A cable box behind a robot's base is open at its top and back, and needs a removable closure against knocks and falling dirt; the connectors have sealed enclosures of their own. Measured from the robot's turning axis on the floor, +y rearward, the box's outer sides are at x = ±160, from y = 228 to 423 and up to z = 292, and its floor's upper face is at z = 35. Each side has M5 nuts at y/z 412/60, 250/280, 290/280 and 412/280, and carries a connector enclosure from y = 285 to 395 and z = 100 to 260. The box is earthed, and 400 V motor cables run through it. The lid must clear a fixed drum of radius 270, a 25 mm post at (102, 281) that rises past it, and a turning band whose underside is at z = 338. It goes on from the rear, 1,500 times a year.

Top and back have to come away together from the rear, so the lid is one hood of 3 mm mild steel, laser cut and folded. The roof's outer face is at z = 300, which leaves 38 mm below the turning band.

Narrow flanges lap over the box's sides: 34 mm deep along the back, and 32 mm down from the roof. They hold the eight 5.5 mm screw holes and stiffen both panels. They pass the connector enclosures by 1 mm at the back and 8 mm at the top. Their inner faces are 321 mm apart: 320 mm, exactly the box's width, would leave no room for the coats on both parts or for folding tolerance. The screws draw in the 0.5 mm on each side. The back flanges stop at z = 265 and the roof's at z = 268, so they don't meet at the corner and nothing has to be welded.

The roof's front edge follows the drum at radius 273. A slot open to the front lets the lid slide past the post, with about 2 mm on each side. The back wall starts at z = 40, 5 mm above the box's floor. Powder coating protects it, but also insulates it: with plain screws alone, nothing would surely earth the lid over the 400 V cables. One lid screw therefore has an M5 toothed washer under its head, which bites through the coat and earths the lid through the nut and the box.

The model, in CadQuery:

```python
"""Box lid."""

import math
import cadquery as cq

CLEARANCE = {3: 3.4, 4: 4.5, 5: 5.5, 6: 6.6, 8: 9, 10: 11, 12: 13.5, 20: 22}
FOOT_T = 32
DRUM_R = 270
BOX_T, BOX_W, BOX_Y, BOX_TOP, BOX_CLEAR_R = 3.04, 320, (228, 430), 300, DRUM_R + 3
BOX_LID_SCREWS, BOX_EAVE_SCREWS = [(412, 60)], [(y, 280) for y in (250, 290, 412)]
BOX_TAB = 34
BOX_PLAY = 0.5  # between the lid and each side of the box, for their coats and folding tolerance
BOX_EAVE = (236, 420, 268)
POST_D = 25
DISC_R = 317
POST = ((DISC_R - 18) * math.sin(math.radians(20)), (DISC_R - 18) * math.cos(math.radians(20)))
BOX_BEND = 4
POST_NOTCH = (round(POST[0] - POST_D / 2 - 2), round(POST[0] + POST_D / 2 + 2), round(POST[1] + POST_D / 2 + 2))  # x, x, y


def block(x0, x1, y0, y1, z0, z1):
    return cq.Workplane(origin=(x0, y0, z0)).box(x1 - x0, y1 - y0, z1 - z0, centered=False)


half = BOX_W / 2 + BOX_PLAY + BOX_T
flat = half - BOX_T - BOX_BEND
back, low = BOX_Y[1], FOOT_T + 8
side_from, side_top = back - BOX_TAB, BOX_EAVE[2] - 3

# The top, folded down into the back wall
roof = (
    block(-flat, flat, BOX_Y[0], back, low, BOX_TOP)
    .edges(">Y and >Z").fillet(BOX_BEND + BOX_T)
    .cut(
        block(-flat, flat, BOX_Y[0], back - BOX_T, low, BOX_TOP - BOX_T)
        .edges(">Y and >Z").fillet(BOX_BEND)
    )
)

# The back wall with its two sides folded forward
sides = (
    block(-half, half, side_from, back, low, side_top)
    .edges("|Z and >Y").fillet(BOX_BEND + BOX_T)
    .cut(
        block(-half + BOX_T, half - BOX_T, side_from, back - BOX_T, low, side_top)
        .edges("|Z and >Y").fillet(BOX_BEND)
    )
)

# The top with its two eaves folded down
eaves = (
    block(-half, half, BOX_EAVE[0], BOX_EAVE[1], BOX_EAVE[2], BOX_TOP)
    .edges("|Y and >Z").fillet(BOX_BEND + BOX_T)
    .cut(
        block(-half + BOX_T, half - BOX_T, BOX_EAVE[0], BOX_EAVE[1], BOX_EAVE[2], BOX_TOP - BOX_T)
        .edges("|Y and >Z").fillet(BOX_BEND)
    )
)

# Room for the drum and the post
drum = cq.Workplane("XY").circle(BOX_CLEAR_R).extrude(BOX_TOP)
post = block(*POST_NOTCH[:2], 0, POST_NOTCH[2], 0, BOX_TOP)

# a toothed washer under one screw's head earths the lid
screws = (
    cq.Workplane("YZ")
    .pushPoints(BOX_LID_SCREWS + BOX_EAVE_SCREWS)
    .circle(CLEARANCE[5] / 2)
    .extrude(BOX_W, both=True)
)

result = roof.union(sides).union(eaves).cut(drum).cut(post).cut(screws)
```
